Four posts hold a quadcopter's top plate 25 mm above the plate below, and 8,000 are needed a year. An M3 screw enters each end on the axis, 5 mm deep from below and 5.5 mm from above, and a moulded side panel's eye, 2 mm thick with a 4.8 mm bore, has to be gripped round the post's upper end, directly under the top plate. The battery on top presses with up to 36 N in all, crashes shake the joint, and whoever fits the lower screw has only the post itself to hold against turning.

The load is small: even one post alone would carry 36 N easily. The screws and the eye settle the shape. I turn it from 5.5 mm hexagon bar in 6061 aluminium, so a spanner can hold it by its flats while the lower screw is tightened.

The upper end is turned down to a 4.6 mm spigot, which enters the 4.8 mm eye with 0.1 mm a side and leaves 0.8 mm of wall round the M3 thread. The spigot is 1.97 mm long and the eye 2 mm thick. So the top plate nips the eye by 0.03 mm on the shoulder and then seats on metal, and the plastic cannot be crushed.

One 2.5 mm hole runs right through and is tapped 8 mm deep from each end, more than either screw needs.

The part in FreeCAD (millimetres):

```python
"""Standoff."""

import math
import FreeCAD as App
import Part
from FreeCAD import Vector

BAY = 25
POST_FLATS, POST_SPIGOT, POST_THREAD = 5.5, 4.6, 8  # hexagon standoffs; a panel's eye is clamped on the spigot's shoulder
EYE_T = 2
EYE_NIP = 0.03


def turned(profile):
    """A solid of revolution about Z from (radius, z) corners."""
    points = [Vector(r, 0, z) for r, z in profile]
    face = Part.Face(Part.makePolygon(points + points[:1]))
    return face.revolve(Vector(0, 0, 0), Vector(0, 0, 1), 360)


def hexagon(flats, z=0.0):
    radius = flats / math.sqrt(3)
    points = [Vector(radius * math.cos(math.radians(60 * k)), radius * math.sin(math.radians(60 * k)), z) for k in range(6)]
    return Part.Face(Part.makePolygon(points + points[:1]))


def post_bore(length):
    """Drilled through, and tapped M3 at both ends."""
    return turned([(0, 0), (1.5, 0), (1.5, POST_THREAD), (1.25, POST_THREAD), (1.25, length - POST_THREAD), (1.5, length - POST_THREAD), (1.5, length), (0, length)])


length = BAY

shoulder, spigot, corner = length - EYE_T + EYE_NIP, POST_SPIGOT / 2, POST_FLATS * 0.6
bar = hexagon(POST_FLATS).extrude(Vector(0, 0, length))
bar = bar.common(turned([(0, 0), (POST_FLATS / 2 - 0.1, 0), (corner, corner - POST_FLATS / 2 + 0.1), (corner, shoulder), (spigot, shoulder), (spigot, length - 0.2), (spigot - 0.2, length), (0, length)]))
bar = bar.cut(post_bore(length))

result = bar.removeSplitter()
Part.show(result)
```
